Two of these stand upright in a quadcopter's nose, with a 20 mm wide camera between them. We build 500 quads, so 1,000 plates a year.

Heights are from the lower deck's top; y is aft from mid-frame. The upper deck's underside is at 33 mm and its front edge at y = -91.5; it is 2 mm thick. The lower deck (3 mm) has slots 2.05 × 4.55 mm at y = -88.5 and -77. The upper has a blind groove 2.05 × 5.05 mm, 1.2 mm deep, at y = -77. The 2.05 mm is for sheet of exactly 2 mm: slots and groove are cut 0.05 mm wider than the sheet measures. A 5.6 mm spacer stands just outside each plate at y = -83. Stay ahead of y = -66.

Cameras use M2 side screws and tilt up 0 to 45 degrees. The long type has its lens 19 mm ahead of the pivot and a second screw 8 mm above it. On the short type the lens is 13 mm ahead. Shield the lens in nose-first crashes. Wires nearby: no conductive material.

The slots are laid out for 2 mm sheet and cut to its true thickness. Phenolic laminate insulates, and routing gives the whole plate in one set-up.

Tabs locate it: two reach 2.7 mm into the lower deck, so they never stand proud, and one reaches 1 mm into the upper groove. Round reliefs beside the tabs let the shoulders seat. The body is 33.05 mm high, so the decks pinch it.

A screwdriver can't pass the spacer, so there is a pivot on each side of it: y = -78 for the long camera, -88 for the short one. An arc slot of 8 mm radius guides the long camera's second screw through 45 degrees.

The front edge bulges to 1.5 mm ahead of the level camera's lens, so there is an outline for each camera. The program is set to the short one, whose lens stands at y = -101: its plates bulge to y = -102.5. The long camera's lens stands at y = -97, and its plates bulge to y = -98.5; set CAMERA to "long" for them. One outline can't serve both: the short camera's lens would stand 2.5 mm proud of the long one's plates, and the short one's plates could show in the long camera's picture. Each order for plates names its camera. A prong rises in front of the upper deck's edge and takes a frontal hit there. Two windows save weight.

CAD program (FreeCAD, mm):

```python
"""Camera plate. Drawn flat: x is the frame's y, and y the height over the bottom plate."""

import FreeCAD as App
import Part
from FreeCAD import Vector
import math

DECK_T = 3
PLATE_T = 2
POST_L = 33
M2_CLEAR = 2.2
CORNER_R = 1.2  # least inside radius of the routed plates' outlines and windows
SHEET_PLAY = 0.3  # laminate is sold within 0.2 of its thickness
TOP_NOSE_Y = -91.5
CAMERA_H = POST_L + 0.05  # 0.05 over the spacers' length, so that the decks pinch the plate
PRONG_Y, PRONG_TOP = TOP_NOSE_Y - SHEET_PLAY, POST_L + PLATE_T
CAMERA = "short"  # the camera that the plates are for: "short" or "long"
BULGE_Y = {"short": -102.5, "long": -98.5}[CAMERA]  # 1.5 ahead of the level camera's lens
CAMERA_FRONT = [(PRONG_Y, CAMERA_H, 0), (PRONG_Y, PRONG_TOP, 0.5), (-93.5, PRONG_TOP, 1), (BULGE_Y, 24, 20), (BULGE_Y, 14.5, 2), (-92, 0, 0)]
CAMERA_BACK = [(-69.5, 0, 1), (-69.5, 8, 4), (-67, 12, 4), (-67, 24, 4), (-69.5, CAMERA_H, 1)]
LOWER_TABS, UPPER_TAB, UPPER_TAB_H, TAB_R = ((-88.5, 4.5), (-77, 4.5)), (-77, 5), 1, 0.4  # (y, length)
SHORT_PIVOT, LONG_PIVOT, CAMERA_SCREWS, CAMERA_TILT = (-88, 16.5), (-78, 14.5), 8, 45
CAMERA_WINDOWS = [[(y, height, 1.5) for y, height in corners] for corners in (
    ((-86, 5.5), (-86, 12.5), (-94, 12.5), (-91, 5.5)), ((-86, 20.5), (-86, 28), (-91.5, 28), (-94.5, 20.5)))]
SIDES = (-1, 1)


def rounded(corners):
    """A face through corners (x, y, radius)."""
    points = [Vector(x, y, 0) for x, y, radius in corners]
    bends = []  # (start, middle, end) of each corner's arc
    for i, (x, y, radius) in enumerate(corners):
        point = points[i]
        back = (points[i - 1] - point).normalize()
        ahead = (points[(i + 1) % len(points)] - point).normalize()
        half = back.getAngle(ahead) / 2
        reach = radius / math.tan(half)
        middle = point + (back + ahead).normalize() * (radius / math.sin(half) - radius)
        bends.append((point + back * reach, middle, point + ahead * reach))
    edges = []
    for i, (start, middle, end) in enumerate(bends):
        edges.append(Part.LineSegment(bends[i - 1][2], start).toShape())
        if corners[i][2] > 0:
            edges.append(Part.Arc(start, middle, end).toShape())
    return Part.Face(Part.Wire(edges))


def arc_slot(center, radius, start, size, width):
    """A face along an arc, with round ends."""
    def polar(origin, distance, angle):
        angle = math.radians(angle)
        return origin + Vector(distance * math.cos(angle), distance * math.sin(angle), 0)

    center = Vector(*center, 0)
    end, middle = start + size, start + size / 2
    inner, outer = radius - width / 2, radius + width / 2
    start_cap = polar(polar(center, radius, start), width / 2, start - 90)
    end_cap = polar(polar(center, radius, end), width / 2, end + 90)
    arcs = [
        Part.Arc(polar(center, outer, start), polar(center, outer, middle), polar(center, outer, end)),
        Part.Arc(polar(center, outer, end), end_cap, polar(center, inner, end)),
        Part.Arc(polar(center, inner, end), polar(center, inner, middle), polar(center, inner, start)),
        Part.Arc(polar(center, inner, start), start_cap, polar(center, outer, start)),
    ]
    return Part.Face(Part.Wire([arc.toShape() for arc in arcs]))


thickness = Vector(0, 0, PLATE_T)
tabs = [(y, length, 0, SHEET_PLAY - DECK_T) for y, length in LOWER_TABS] + [(*UPPER_TAB, CAMERA_H, UPPER_TAB_H)]
plate = rounded(CAMERA_FRONT + CAMERA_BACK).extrude(thickness)

tongues, cutters = [], []
for y, length, shoulder, height in tabs:
    left, right, tip = y - length / 2, y + length / 2, shoulder + height
    tongue = rounded([(left, shoulder, 0), (right, shoulder, 0), (right, tip, TAB_R), (left, tip, TAB_R)])
    tongues.append(tongue.extrude(thickness))
    for end in SIDES:
        cutters.append(Part.makeCylinder(CORNER_R, PLATE_T, Vector(y + end * (length / 2 + CORNER_R), shoulder, 0)))
cutters.append(Part.makeCylinder(CORNER_R, PLATE_T, Vector(PRONG_Y + CORNER_R, CAMERA_H, 0)))
cutters += [rounded(window).extrude(thickness) for window in CAMERA_WINDOWS]
swing = arc_slot(LONG_PIVOT, CAMERA_SCREWS, 90 - CAMERA_TILT, CAMERA_TILT, M2_CLEAR)
cutters.append(swing.extrude(thickness))
for pivot in (SHORT_PIVOT, LONG_PIVOT):
    cutters.append(Part.makeCylinder(M2_CLEAR / 2, PLATE_T, Vector(*pivot, 0)))

# The corner reliefs are cut first, so that each tab meets the plate on a whole face
for cutter in cutters:
    plate = plate.cut(cutter)
plate = plate.multiFuse(tongues).removeSplitter()

result = plate
Part.show(result)
```
